- Yearly need: 120,000, used in pairs, one on each side of a stool's leg.
- Each pair ties the leg to a slider on the column, so that the leg opens as the slider moves and can't spread under load.
- Pivots: 176 mm apart, on 5 mm rivets.
- At the slider (datum): a lug 5.15 mm thick. Its thicker root, 10 mm across, begins 8.5 mm from the pivot on the column's side.
- At the other end: a leg 5 mm thick.
- Swing: from 7° off the column's line when folded to nearly square to it when open.
- Load: about 445 N of tension in each, with the sitter off centre.
- Sweat, damp and knocks.

This is a flat link, so it is pierced and blanked from mild steel strip, tumbled to take off the burrs, and chromed.

The strip is 16 × 2.5 mm. Tension hardly troubles it: across a rivet hole 445/((16 − 5.2) × 2.5) = 16 MPa. The 5.2 mm holes give the rivets 0.2 mm to turn in, and they are twice the strip's thickness, so the punches last.

The slider end needs care. A square corner would reach 11.3 mm from the pivot and strike the lug's root 8.5 mm away. The corner that swings past the root therefore has the full 8 mm radius, which leaves 0.5 mm. The other corner at that end never swings through the root and is only eased to 2.5 mm. The leg's end is rounded on both sides.

The model, in CadQuery:

```python
"""Brace."""

import cadquery as cq

brace_len = 176
brace_w = 16
brace_t = 2.5
rivet_hole = 5.2


def brace_outline():
    """Round at the leg; at the slider only the corner that swings past the lug's root is round."""
    w = brace_w / 2
    return [((-w, w), w), ((-w, -brace_len - w), w - 0.5), ((w, -brace_len - w), w - 0.5), ((w, w), 2.5)]


outline = brace_outline()
eyes = [(0, 0), (0, -brace_len)]
thickness = brace_t

bar = (
    cq.Workplane("XY")
    .polyline([corner for corner, _ in outline])
    .close()
    .extrude(thickness / 2, both=True)
)
for (x, y), radius in outline:
    bar = bar.edges("|Z").edges(cq.selectors.NearestToPointSelector((x, y, 0))).fillet(radius)

result = bar.faces(">Z").workplane(origin=(0, 0, 0)).pushPoints(eyes).hole(rivet_hole)
```
